Two leaning guide posts on each side of the pallet magazine need tying together, low enough for fork-lift tines to pass above. x runs along the pallet line from the magazine's middle, z up from the floor.

At z = 1,345 the posts' centres are at x = -633 and +600. Each is about 50 mm wide there, with a flat outer side to weld to. The tines enter a pallet opening that starts at z = 1,435, and they need everything above 1,400 free. On one side the bar also carries a light photocell stalk near its middle. A careless tine may push the bar with 1 kN at mid span. Sixty a year, indoors.

I lay a straight bar across the outer sides of the posts. There it needs no slanted ends, although the posts lean by different amounts. It is 40 × 40 × 3 mm square tube in S235, sawn to 1,270 mm, from x = -650 to +620. Each end stops a few millimetres short of its post's outer edge, which leaves room for the weld.

Centred at z = 1,345, its top is at 1,365, so the tines pass 70 mm above it. A push of 1 kN over the 1,233 mm between posts gives 308 Nm; with a section modulus of about 4,700 mm³ that is 66 MPa, well below yield. The flat top also takes the photocell's stalk without a bracket. Both sides use the same piece.

CAD program (build123d, mm):

```python
"""Magazine side bar, drawn along z: z here is x along the pallet line, from the magazine's middle, and the origin is on the bar's axis."""

from build123d import *

Z = Vector(0, 0, 1)
TUBE_40 = {"type": "box", "w": 40, "h": 40, "wall": 3, "r": 6}
SIDE_BAR = (-650, 620)


def profile(section):
    w, h, wall = section.get("w"), section.get("h"), section.get("wall")
    with BuildSketch() as sketch:
        if section["type"] == "box":
            RectangleRounded(w, h, section["r"])
            RectangleRounded(w - 2 * wall, h - 2 * wall, section["r"] - wall, mode=Mode.SUBTRACT)
        elif section["type"] == "channel":
            Rectangle(w, h, align=(Align.CENTER, Align.MIN))
            with Locations((0, wall)):
                Rectangle(w - 2 * wall, h, align=(Align.CENTER, Align.MIN), mode=Mode.SUBTRACT)
        elif section["type"] == "angle":
            Polygon((0, 0), (w, 0), (w, wall), (wall, wall), (wall, h), (0, h), align=None)
        elif section["type"] == "rect":
            Rectangle(w, h)
        else:
            Circle(section["d"] / 2)
            if wall:
                Circle(section["d"] / 2 - wall, mode=Mode.SUBTRACT)
    return sketch.sketch


def bar(section, start, end=None):
    """A length of stock along z; one size alone is the length, centred on the origin."""
    start, end = (-start / 2, start / 2) if end is None else (start, end)
    extrude(Pos(0, 0, start) * profile(section), end - start, dir=Z)


with BuildPart() as piece:
    bar(TUBE_40, *SIDE_BAR)

result = piece.part
```
